On the base axis of a robot, a hollow reducer's input sleeve has to turn at a quarter of the speed of a 24-tooth, module 2 pinion that stands 120 mm away. Heights count from the sleeve's end face. The sleeve has an 80 mm spigot, 4 mm high, and six M6 threads on a 110 mm circle; the pinion's teeth reach from 2 mm below the face to 22 mm above. A 75 x 95 x 10 mm ball bearing, which starts at 28 mm, must steady the gear, and the turret's boss round it, 121 mm across, starts at the same height. A fixed 60 mm tube passes through the middle. The peak tooth force is 1,200 N and the speed up to 640 rpm, in grease. The yearly need is 300.

A quarter of the speed means 96 teeth, and (24 + 96) x 2 / 2 gives the 120 mm centres. I make the teeth 20 mm wide. The M6 heads on top then end at 26 mm, 2 mm under the turret's boss. Tooth bending is only about 1,200 / (20 x 2 x 0.44) = 68 MPa.

A short hub rises from the gear. It is 82 mm in diameter up to 28 mm, where it forms the shoulder for the bearing, and then 75.01 mm for a light press in the inner ring. The 64 mm bore leaves 2 mm all round the tube. Below, an 80 mm recess 5 mm deep fits over the spigot without bottoming.

The blank is turned from 42CrMo4, drilled and hobbed. Only the teeth are induction hardened. Pilot and bearing seat are ground after that, so that the teeth run true to both.

CAD program (build123d, mm):

```python
"""Centre gear. The sleeve's end face is at z = 242."""

import math
from collections import namedtuple
from build123d import *

STOCK = 3
GRIP = 0.01  # of a bearing's inner ring on its k5 seat; every outer ring slides in an H7 bore
BREAK, CAST_BREAK = 0.3, 1  # of a cut edge that a hand can meet; the second where it follows a cast outline, which scatters
PITCH = {3: 0.5, 4: 0.7, 5: 0.8, 6: 1, 8: 1.25, 10: 1.5, 12: 1.75}
TAP_DRILL = {3: 2.5, 4: 3.3, 5: 4.2, 6: 5, 8: 6.8, 10: 8.5, 12: 10.2}
CLEARANCE = {3: 3.4, 4: 4.5, 5: 5.5, 6: 6.6, 8: 9, 10: 11, 12: 13.5}
CENTRE = ((0, 0),)
Flat = namedtuple("Flat", "name face box corner stock", defaults=(10, STOCK))  # a milled pad
Spot = namedtuple("Spot", "name face points d rough stock island", defaults=(0, STOCK, 0))  # a round seat face
Spigot = namedtuple("Spigot", "name face points d height outside lead")
Slots = namedtuple("Slots", "name face ends width depth above", defaults=(0,))
Holes = namedtuple("Holes", "name face points d depth blind reamed lead", defaults=(False, False, 0))
Taps = namedtuple("Taps", "name face points size depth through lead", defaults=(0, 0))  # through: the wall that the tap drill passes
Mouths = namedtuple("Mouths", "name face points d lead", defaults=(BREAK,))  # countersinks where through holes come out
Rim = namedtuple("Rim", "name face outline")  # a chamfer round a milled face of a casting


def polar(radius, degrees, about=(0, 0)):
    return about[0] + radius * math.cos(math.radians(degrees)), about[1] + radius * math.sin(math.radians(degrees))


def circle_of(count, d, start=0, about=(0, 0)):
    return [polar(d / 2, start + 360 * k / count, about) for k in range(count)]


def point(d):
    """The length of a 140 degree drill point."""
    return d / 2 * math.tan(math.radians(20))


def up(z, on=Plane.XY):
    return Plane(on.origin + on.z_dir * z, on.x_dir, on.z_dir)


J1_MODULE = 2
J1_GEAR_TEETH = 96
J1_GEAR_Z, J1_GEAR_WIDTH, J1_GEAR_PILOT_D, J1_GEAR_SCREWS = 242, 20, 80, circle_of(6, 110)
J1_BEARING, J1_BEARING_Z = (75, 95, 10), 270  # 6815
TUBE_D = 60


def outline(*corners):
    """A closed sketch through (x, y) or (x, y, corner radius)."""
    with BuildSketch() as sketch:
        turn = sum(a[0] * b[1] - a[1] * b[0] for a, b in zip(corners, corners[1:] + corners[:1]))
        Polygon(*[c[:2] for c in corners[:: 1 if turn > 0 else -1]], align=None)
        for x, y, radius in (c for c in corners if len(c) == 3 and c[2]):
            fillet(sketch.vertices().sort_by_distance((x, y, 0))[0], radius)
    return sketch.sketch


def block(x0, y0, x1, y1, radius=0):
    return outline((x0, y0, radius), (x1, y0, radius), (x1, y1, radius), (x0, y1, radius))


def oblong(a, b, width):
    """A slot between two centres."""
    with BuildSketch() as sketch:
        SlotCenterPoint(((a[0] + b[0]) / 2, (a[1] + b[1]) / 2), b, width)
    return sketch.sketch


def slab(sketch, z0, z1, on=Plane.XY, draft=0, mode=Mode.ADD):
    """Extrudes a sketch from z0 to z1 over a plane; with draft it narrows toward z1."""
    start = Plane(on.origin + on.z_dir * z0, on.x_dir, on.z_dir).location * sketch
    if z1 < z0:
        start = [-face for face in start.faces()]
    extrude(start, amount=abs(z1 - z0), dir=on.z_dir * (1 if z1 > z0 else -1), taper=draft, mode=mode)


def turned(profile, on=Plane.XY, mode=Mode.ADD):
    """Revolves a profile of (diameter, z) or (diameter, z, corner radius) about a plane's normal."""
    half = outline(*[(p[0] / 2, *p[1:]) for p in profile])
    revolve((on.location * Plane.XZ.location * half).faces(), Axis(on.origin, on.z_dir), mode=mode)


def machine(*features):
    """Cuts machined features from the part that is being built."""
    cutters = []
    for f in features:
        with BuildPart(mode=Mode.PRIVATE) as cutter:
            if isinstance(f, Flat):
                slab(block(*f.box, f.corner), 0, f.stock + 1)
            elif isinstance(f, Slots):
                for a, b in f.ends:
                    slab(oblong(a, b, f.width), -f.depth, f.above)
            elif isinstance(f, Rim):
                beyond = Face(f.outline.face().outer_wire().offset_2d(1, Kind.INTERSECTION))
                slab(beyond, -CAST_BREAK - 1, 1)
                slab(beyond, -CAST_BREAK - 1, 1, draft=45, mode=Mode.SUBTRACT)
            else:
                turned(swept_by_tool(f))
        cutters += [solid.moved(f.face.location * Pos(x, y)) for x, y in getattr(f, "points", CENTRE) for solid in cutter.solids()]
    add(cutters, mode=Mode.SUBTRACT)


def swept_by_tool(f):
    """The profile that a round feature takes away."""
    if isinstance(f, Spot):
        return [(f.island, 0), (f.d, 0), (f.d, f.stock + 1), (f.island, f.stock + 1)]
    if isinstance(f, Spigot):
        return [(f.d, -f.height), (f.outside, -f.height), (f.outside, 0), (f.d - 2 * f.lead, 0), (f.d, -f.lead)]
    d = f.size if isinstance(f, Taps) else f.d
    mouth = [(d + 2 * f.lead, 0), (d, -f.lead)] if f.lead else [(d, 0)]
    if isinstance(f, Mouths):
        return [(0, 0), mouth[0], (0, -d / 2 - f.lead)]
    if isinstance(f, Taps):
        core = TAP_DRILL[d]
        if f.through and f.through <= f.depth:
            return [(0, 0), *mouth, (d, -f.depth), (0, -f.depth)]
        end = f.through or f.depth + 2 * PITCH[d]
        return [(0, 0), *mouth, (d, -f.depth), (core, -f.depth), (core, -end), (0, -end - (0 if f.through else point(core)))]
    return [(0, 0), *mouth, (d, -f.depth), (0, -f.depth - (point(d) if isinstance(f, Holes) and f.blind else 0))]


def chamfered(d, z, way_d, way_z, size=0.5):
    """The two points that break a corner: first on its face, then on its cylinder."""
    return [(d + 2 * size * way_d, z), (d, z + size * way_z)]


def gear_outline(module, teeth):
    """Involute teeth of 20 degrees, with a backlash of 0.08 module; one tooth points along X."""
    pitch = module * teeth / 2
    base, root, tip = pitch * math.cos(math.radians(20)), pitch - 1.25 * module, pitch + module
    start = max(base, root)
    flank = [(r, tooth_half_angle(r, pitch, module)) for r in (start, (start + tip) / 2, tip)]
    rim = []
    for k in range(teeth):
        rising, falling = ([polar(r, 360 * k / teeth + side * a) for r, a in flank] for side in (-1, 1))
        feet = [polar(root, 360 * n / teeth + side * flank[0][1]) for n, side in ((k, -1), (k, 1), (k + 1, -1))]
        rim += [Edge.make_three_point_arc(*arc) for arc in (rising, (rising[2], polar(tip, 360 * k / teeth), falling[2]), falling)]
        rim += [Edge.make_line(*line) for line in [feet[1:], *[(feet[0], rising[0]), (falling[0], feet[1])] * (base > root)]]
    return Face(Wire(rim))


def tooth_half_angle(r, pitch, module):
    def involute(a):
        return math.tan(a) - a

    pressure = math.radians(20)
    return math.degrees((math.pi / 2 - 0.04) * module / 2 / pitch + involute(pressure) - involute(math.acos(min(pitch * math.cos(pressure) / r, 1))))


def toothed(profile, module, teeth, z0, z1, *features):
    with BuildPart() as gear:
        turned([(min(d, module * (teeth - 3)), z) for d, z in profile])
        with BuildSketch(up(z0)):
            add(gear_outline(module, teeth))
            Circle(module * (teeth - 4) / 2, mode=Mode.SUBTRACT)
        extrude(amount=z1 - z0)
        machine(*features)
    return gear.part


J1_GEAR_D, J1_GEAR_TOP = J1_MODULE * (J1_GEAR_TEETH + 2), J1_GEAR_Z + J1_GEAR_WIDTH
CENTRE_GEAR_PROFILE = [(J1_GEAR_D, J1_GEAR_Z), (J1_GEAR_D, J1_GEAR_TOP), (82, J1_GEAR_TOP), (82, J1_BEARING_Z), (J1_BEARING[0] + GRIP, J1_BEARING_Z),
                       *chamfered(J1_BEARING[0] + GRIP, J1_BEARING_Z + J1_BEARING[2], -1, -1)[::-1], *chamfered(TUBE_D + 4, J1_BEARING_Z + J1_BEARING[2], 1, -1), (TUBE_D + 4, J1_GEAR_Z + 5),
                       (J1_GEAR_PILOT_D, J1_GEAR_Z + 5), *chamfered(J1_GEAR_PILOT_D, J1_GEAR_Z, 1, 1)[::-1]]
CENTRE_GEAR_FEATURES = [Holes("sun screws", up(J1_GEAR_TOP), J1_GEAR_SCREWS, CLEARANCE[6], J1_GEAR_WIDTH)]

result = toothed(CENTRE_GEAR_PROFILE, J1_MODULE, J1_GEAR_TEETH, J1_GEAR_Z, J1_GEAR_TOP, *CENTRE_GEAR_FEATURES)
```
